A robot vacuum carries 0.2 kg of mopping water in a removable tank at its tail; this is the tank's upper half. From the robot's centre on the floor (y ahead), the body has radius 160 mm and its underside is at z 12. Air slots in its rear wall reach from z 25 to 57; those above z 34 must stay free. The tank's base plate closes this piece at z 4.6. Magnets 10 × 2 mm meet the underside at (±108, −82) and (±56, −135). Locating holes of 4.2 mm at (±66, −86) run from z 16 to 19, above funnels 12.2 mm wide. Two 4 mm felt wicks pushed up through the base at (±45, −110) must stop at z 7.5. A rubber filler, 37 × 18 mm with an 11.4 mm stem and a 3.4 mm tether, closes it. Nothing may reach beyond 200 mm from the centre. Yearly number: 60,000.

Under the robot there is little height, so most of the water stands behind it. I mould one piece of smoked ABS: a crescent up to z 33, below the air slots that must stay free, and a flat tray under the body with 5.8 mm of water depth. The level shows through.

The seat round the body leaves 2 mm at the tail. There the crescent is only 11 mm deep on top, too narrow for the filler. A round lobe of 54 mm radius widens it to 26.5 mm and reaches y −189.

A closed rib 1.3 mm thick keeps the front of the tray dry, which leaves about 200 ml and keeps the pockets of the front magnets out of the water. Two pegs of 4 mm have pointed tips, so the funnels catch them from 5 mm aside. Short posts stop the wicks, and others prop the tray on its base. Two 1.2 mm vents let air in as water seeps out. Walls are 1.6 mm, the roof 2.2.

The part in CadQuery (millimetres):

```python
"""Tank top. A crescent behind the body, and a flat tray under it."""

from math import hypot, radians, sqrt, tan
import cadquery as cq

THIN = 1.6  # inner walls and small mouldings
DRAFT = 0.6  # degrees
CORNER, RIB_CORNER = THIN / 2, 0.6  # radii of inside corners: between walls, and at the root of a rib or blade
SIDES = (1, -1)  # right, left
MAGNET_D, MAGNET_T = 10.0, 2.0
BODY_R = 160.0
UNDER = 12.0  # floor clearance
TANK_Z, TANK_TRAY, TANK_TOP, TANK_DRAFT, TANK_ROOF = 3.0, UNDER, 33.0, 2.2, 2.2
TANK_SEAM = TANK_Z + THIN
TANK_R, TANK_CENTRE, TANK_IN_R, TANK_IN_CENTRE = 187.5, 14.0, 167.5, 5.0
TANK_TIP, TANK_SHOULDER_Y, TANK_SHOULDER_R = (154.4, -65.0), -84.0, 22.0
LOBE_R, LOBE_Y, LOBE_BLEND = 54.3, -134.7, 12.0
PLUG_Y = -175.3
PLUG_RECESS = (48.0, 19.0)
PLUG_SUNK = 1.0
FILL_X = 1.0
FILL_D = 11.0
TETHER_X = -16.0
TETHER_D = 3.0
VENT, VENT_D, DIMPLE = (62.0, -159.5), 6.0, (-28.0, -173.0)
TANK_MAGNETS, TANK_PEG, TANK_PEG_D = [(108, -82), (56, -135)], (66.0, -86.0), 4.0
PEG_TOP = 19.0
BULKHEAD_Y = (-94.5, -68.5)
DRIP = (45.0, -110.0)
WICK_T = 5.0
WICK_Z = 2.5


def both(*points):
    """The points, and their mirror images on the left."""
    return [(side * x, y) for x, y in points for side in SIDES]


def lean(height, angle=DRAFT):
    return height * tan(radians(angle))


def rim(centre_y, r, point):
    """Where a circle around (0, centre_y) passes the point, seen from its centre."""
    x, y = point[0], point[1] - centre_y
    scale = r / hypot(x, y)
    return (x * scale, centre_y + y * scale)


def drafted(outline, grow, start, end, angle=DRAFT):
    """A solid on an outline at start, with its sides leaning in by angle."""
    wires = [outline(grow, start), outline(grow - lean(abs(end - start), angle), end)]
    return cq.Workplane(obj=cq.Solid.makeLoft(wires, True))


def posts(points, d, start, end, angle=DRAFT):
    """Round bosses, d across at start."""
    end_r = d / 2 - lean(abs(end - start), angle)
    post = (
        cq.Workplane("XZ")
        .polyline([(0, start), (d / 2, start), (end_r, end), (0, end)])
        .close()
        .revolve(360, (0, 0, 0), (0, 1, 0))
    )
    return cq.Workplane().pushPoints(points).eachpoint(post.val())


def tank_outline(grow, z):
    """In plan; without grow, as at its top."""
    tip_x, tip_y = TANK_TIP
    shoulder_x = sqrt(TANK_R**2 - (TANK_SHOULDER_Y - TANK_CENTRE) ** 2)

    # The short side between shoulder and tip, by its outward normal
    side = hypot(shoulder_x - tip_x, tip_y - TANK_SHOULDER_Y)
    nx, ny = (tip_y - TANK_SHOULDER_Y) / side, (shoulder_x - tip_x) / side
    tip = ((nx * tip_x + ny * tip_y + grow - ny * (tip_y + grow)) / nx, tip_y + grow)

    # Centres of the rounded shoulder, and of the blend between back and lobe
    reach = nx * tip_x + ny * (tip_y - TANK_CENTRE) - TANK_SHOULDER_R
    along = sqrt((TANK_R - TANK_SHOULDER_R) ** 2 - reach**2)
    shoulder = (reach * nx + along * ny, TANK_CENTRE + reach * ny - along * nx)
    to_back, to_lobe = TANK_R + LOBE_BLEND, LOBE_R + LOBE_BLEND
    blend_y = (TANK_CENTRE + LOBE_Y - (to_back**2 - to_lobe**2) / (TANK_CENTRE - LOBE_Y)) / 2
    blend = (sqrt(to_lobe**2 - (blend_y - LOBE_Y) ** 2), blend_y)

    shoulder_r = TANK_SHOULDER_R + grow
    side_end = (shoulder[0] + shoulder_r * nx, shoulder[1] + shoulder_r * ny)
    right = [
        rim(TANK_CENTRE, TANK_R + grow, shoulder),
        rim(TANK_CENTRE, TANK_R + grow, blend),
        rim(LOBE_Y, LOBE_R + grow, blend),
    ]
    left = [(-x, y) for x, y in reversed([side_end] + right)]
    outline = cq.Workplane(origin=(0, 0, z)).moveTo(-tip[0], tip[1]).lineTo(*tip).lineTo(*side_end)
    for point in right + left:
        outline = outline.tangentArcPoint(point, relative=False)
    return outline.close().val()


def bulkhead_outline(grow, z):
    """A strip across the tray, with round corners."""
    corner_r = 2.5
    back, front = BULKHEAD_Y[0] + corner_r, BULKHEAD_Y[1] - corner_r
    back_x, front_x = [
        sqrt((TANK_IN_R - corner_r) ** 2 - (y - TANK_IN_CENTRE) ** 2) for y in (back, front)
    ]
    x0, y0 = rim(TANK_IN_CENTRE, TANK_IN_R + grow, (back_x, back))
    x1, y1 = rim(TANK_IN_CENTRE, TANK_IN_R + grow, (front_x, front))
    back_y, front_y = BULKHEAD_Y[0] - grow, BULKHEAD_Y[1] + grow
    return (
        cq.Workplane(origin=(0, 0, z))
        .moveTo(-front_x, front_y)
        .lineTo(front_x, front_y)
        .tangentArcPoint((x1, y1), relative=False)
        .tangentArcPoint((x0, y0), relative=False)
        .tangentArcPoint((back_x, back_y), relative=False)
        .lineTo(-back_x, back_y)
        .tangentArcPoint((-x0, y0), relative=False)
        .tangentArcPoint((-x1, y1), relative=False)
        .tangentArcPoint((-front_x, front_y), relative=False)
        .close()
        .val()
    )


def water_room():
    room = (
        drafted(tank_outline, -THIN, roof, TANK_SEAM, -TANK_DRAFT)
        .cut(posts([(0, TANK_IN_CENTRE)], 2 * (TANK_IN_R + THIN), TANK_TOP, tray_roof, 1.0))
        .cut(
            cq.Workplane(origin=(0, TANK_TIP[1], tray_roof))
            .box(2 * BODY_R + 10, 9, TANK_TOP - tray_roof, centered=(True, True, False))
        )
    )
    front = room.edges(cq.selectors.NearestToPointSelector((0, TANK_TIP[1], tray_roof)))
    return room.edges(">Z and %CIRCLE").add(front).fillet(CORNER)


roof, tray_roof = TANK_TOP - TANK_ROOF, TANK_TRAY - THIN
seat = (
    posts([(0, TANK_IN_CENTRE)], 2 * TANK_IN_R, TANK_TOP, TANK_TRAY, 1.0)
    .faces("<Z")
    .edges()
    .fillet(CORNER)
)
tank = (
    drafted(tank_outline, 0, TANK_TOP, TANK_SEAM, -TANK_DRAFT)
    .cut(seat)
    .edges(">Z")
    .filter(lambda edge: edge.Length() > 5)
    .fillet(0.6)
    .cut(water_room())
)

# Fill hole in its recess, and two vents
recess = cq.Workplane(origin=(0, PLUG_Y, TANK_TOP)).slot2D(*PLUG_RECESS).extrude(-PLUG_SUNK)
tank = (
    tank.cut(recess)
    .union(posts([(FILL_X, PLUG_Y)], FILL_D + 2 * THIN, roof, roof - 1.6, 0))
    .cut(posts([(FILL_X, PLUG_Y)], FILL_D, roof - 2, TANK_TOP, 0))
    .cut(posts([(TETHER_X, PLUG_Y)], TETHER_D, roof, TANK_TOP, 0))
    .cut(posts(both(VENT), VENT_D, TANK_TOP, TANK_TOP - 0.6, 0))
    .cut(posts(both(VENT), 1.2, roof, TANK_TOP, 0))
    .cut(posts([DIMPLE], 3, TANK_TOP, TANK_TOP - 0.6, 0))
)

# A bulkhead keeps the front of the tray dry, which leaves 200 ml for the water
bulkhead = drafted(bulkhead_outline, 0, tray_roof, TANK_SEAM).cut(
    drafted(bulkhead_outline, -1.3, tray_roof, TANK_SEAM, -DRAFT)
)
bulkhead_root = cq.selectors.BoxSelector(
    (-150, BULKHEAD_Y[0] - 0.1, tray_roof - 0.1),
    (150, BULKHEAD_Y[1] + 0.1, tray_roof + 0.1),
    boundingbox=True,
)
tank = tank.union(bulkhead).edges(bulkhead_root).fillet(RIB_CORNER)

# In the tray: magnet pockets, pointed pegs, a stop for each wick, and props
tank = (
    tank.union(posts(both(*TANK_MAGNETS), MAGNET_D + 2 * THIN, tray_roof, tray_roof - MAGNET_T, 0))
    .cut(posts(both(*TANK_MAGNETS), MAGNET_D + 0.1, TANK_TRAY - MAGNET_T, TANK_TRAY, 0))
    .union(posts(both(TANK_PEG), TANK_PEG_D, TANK_TRAY, PEG_TOP - 1.5))
    .union(posts(both(TANK_PEG), TANK_PEG_D - 2 * lean(PEG_TOP - 1.5 - TANK_TRAY), PEG_TOP - 1.5, PEG_TOP, 35))
    .union(posts(both(DRIP), 3, tray_roof, WICK_Z + WICK_T))
    .union(posts([(0, DRIP[1] + 20), (0, DRIP[1] - 25), *both((2 * DRIP[0], DRIP[1]))], 3, tray_roof, TANK_SEAM))
)

result = tank
```
